Each end of an air cylinder is closed by a bolted cap, and one seal has to keep in both the cylinder's air and the air of a small passage beside it. Take the cylinder's axis as datum. The bore opens to 64.6 mm at the end face; the 4 mm passage is 31.5 mm to one side and 19.5 mm down. The cap has a groove 2.6 mm wide and 1.55 mm deep, with 0.6 mm radii at its floor. Its centre line is a circle of 33.7 mm radius that swells round the passage at 4.8 mm radius, with 4.8 mm blends. The caps meet the body metal to metal. Pressure reaches 8 bar, at -10 to 70 °C, in plant air with some oil. With two per cylinder, the need is 20,000 a year.

The groove sets the path, so what I choose is the cord and how to make it. A stock O-ring stretched into this groove would pull straight across the two hollow blends beside the passage. I mould the ring to the groove's own line, and it then lies in place while the cap is offered up.

NBR stands oily air and this temperature range. A round cord of 2 mm stands 0.45 mm proud of the groove, which is 22% of squeeze once the metal faces meet. That is enough for a static joint on a cast groove.

Rubber hardly compresses, so it needs somewhere to go: the cord's 3.1 mm² fills about 81% of the groove's section, and the caps can close fully. The section is the same all round, and the ring has no front or back, so one mould serves both ends of the cylinder.

CAD program (OpenSCAD, mm):

```openscad
// Cap seal.

$fn = 96;

PASSAGE = [-31.5, -19.5];
SEAL_R = 33.7;
SEAL_EAR = 4.8;
SEAL_CORD = 2;

LINE_STEP = 1.5; // degrees between sections along the cord

reach = norm(PASSAGE);
heading = atan2(PASSAGE[1], PASSAGE[0]);
// the fillets between bore and ear have the ear's own radius
centre_r = SEAL_R + SEAL_EAR;
spread = acos((pow(centre_r, 2) + reach * reach - pow(2 * SEAL_EAR, 2)) / (2 * centre_r * reach));
// direction from the air passage to a fillet's centre, off the heading
turn = atan2(centre_r * sin(spread), centre_r * cos(spread) - reach);

function polar(r, angle) = r * [cos(angle), sin(angle)];

// Sections of an arc as [point, outward normal], without the last one,
// which belongs to the next arc. side is -1 where the line is hollow.
function arc(centre, r, from, to, side = 1) =
    let (steps = ceil(abs(to - from) / LINE_STEP))
    [for (i = [0 : steps - 1])
        let (angle = from + (to - from) * i / steps)
        [centre + polar(r, angle), side * polar(1, angle)]];

// The cord's closed centre line: round the bore, with an ear round the air passage.
// The ear points along +x.
function seal_line() = concat(
    arc([0, 0], SEAL_R, spread, 360 - spread),
    arc(polar(centre_r, -spread), SEAL_EAR, 180 - spread, 180 - turn, side = -1),
    arc([reach, 0], SEAL_EAR, -turn, turn),
    arc(polar(centre_r, spread), SEAL_EAR, 180 + turn, 180 + spread, side = -1)
);

// Round cord along a closed, anticlockwise line
module cord(line, d) {
    n = len(line);
    m = $fn;

    points = [for (section = line, j = [0 : m - 1])
        let (
            angle = 360 * j / m,
            p = section[0] + d / 2 * cos(angle) * section[1]
        )
        [p[0], p[1], d / 2 * sin(angle)]];

    faces = [for (i = [0 : n - 1], j = [0 : m - 1])
        let (
            i2 = (i + 1) % n,
            j2 = (j + 1) % m,
            a = i * m + j,
            b = i * m + j2,
            c = i2 * m + j2,
            e = i2 * m + j
        )
        each [[a, b, c], [a, c, e]]];

    polyhedron(points = points, faces = faces, convexity = 4);
}

module seal() {
    rotate([0, 0, heading])
        cord(seal_line(), SEAL_CORD);
}

seal();
```
